A battery module is used lying in a rack or standing as a tower, and its brand name must read upright in both. The name sits on a separate plate that the user turns. 4,000 a year, used indoors.

- Seat: a square recess in the front bezel, 78.6 mm wide and 2 mm deep. The plate should lie flush in it.
- In the middle of the seat is a square hole, 36 mm wide at the seat and 35.8 mm at its rear edge, 13 mm behind the front face.
- The plate goes in by hand from the front, in steps of 90°, without tools.
- To turn it, the user takes off the steel door behind, 28.8 mm from the front face, and pushes with a finger through a 24 mm hole on the plate's centre.
- No mark of the fixing may show on the face.

A 78 mm square, 2 mm thick, fills the seat with 0.3 mm to spare all round and fits it in any of four positions. The front edge has a 0.3 mm chamfer.

Two sprung clips on the back reach through the square hole. They stand opposite each other, so after a quarter turn they simply use the other pair of edges. The 33.6 mm between them leaves the centre free for the finger.

PC-ABS suits clips that are bent again and again. Each is 12 mm wide and 1 mm thick, and its barb catches about 0.5 mm behind the hole's rear edge. Over a free length of some 11 mm that takes about 2 N sideways. The barbs slope both ways: a gentle ramp for going in, and a steeper one that still lets go when pushed from behind. The push is to be tested.

The plate is moulded with two slides forming the barbs. Openings in the face would do that more cheaply, but they would show.

Thick clips would show too, as two sink marks: about 50% of the 2 mm face is the limit for a clean one. The clips are therefore 1 mm thick at the root; 1.4 mm would be 70%. The sideways force goes with the cube of the thickness, so it is about 2 N where 1.4 mm would give 6 N, which is still ample for a plate of 15 g.

The part in build123d (millimetres):

```python
"""Logo plate. Its barbs are ramped both ways, so that it can be pushed out from behind and turned."""

from build123d import *

WALL = 2
LOGO = 78
LOGO_GAP = 0.3
SOCKET, SOCKET_END, CLIP_W, CLIP_T, BARB = 36, 13, 12, 1, 0.6  # clips half as thick as the face, against sink marks
ON = (Align.CENTER, Align.CENTER, Align.MIN)

back = SOCKET / 2 - 0.2
with BuildPart() as clip:
    with BuildSketch(Plane.XZ):
        Polygon((back - CLIP_T, WALL), (back, WALL), (back, SOCKET_END), (back + BARB, SOCKET_END + 0.4),
                (back - 0.3, SOCKET_END + 3), (back - CLIP_T + 0.2, SOCKET_END + 3), align=None)
    extrude(amount=CLIP_W / 2, both=True)
    draft(clip.faces().filter_by(Axis.Y), Plane.XY.offset(WALL), 1)
with BuildPart() as plate:
    Box(LOGO, LOGO, WALL, align=ON)
    draft(plate.faces().filter_by(Axis.Z, reverse=True), Plane.XY.offset(WALL), -1)
    chamfer(plate.faces().sort_by(Axis.Z)[0].edges(), LOGO_GAP)
    with PolarLocations(0, 2):
        add(clip.part)

result = plate.part
```
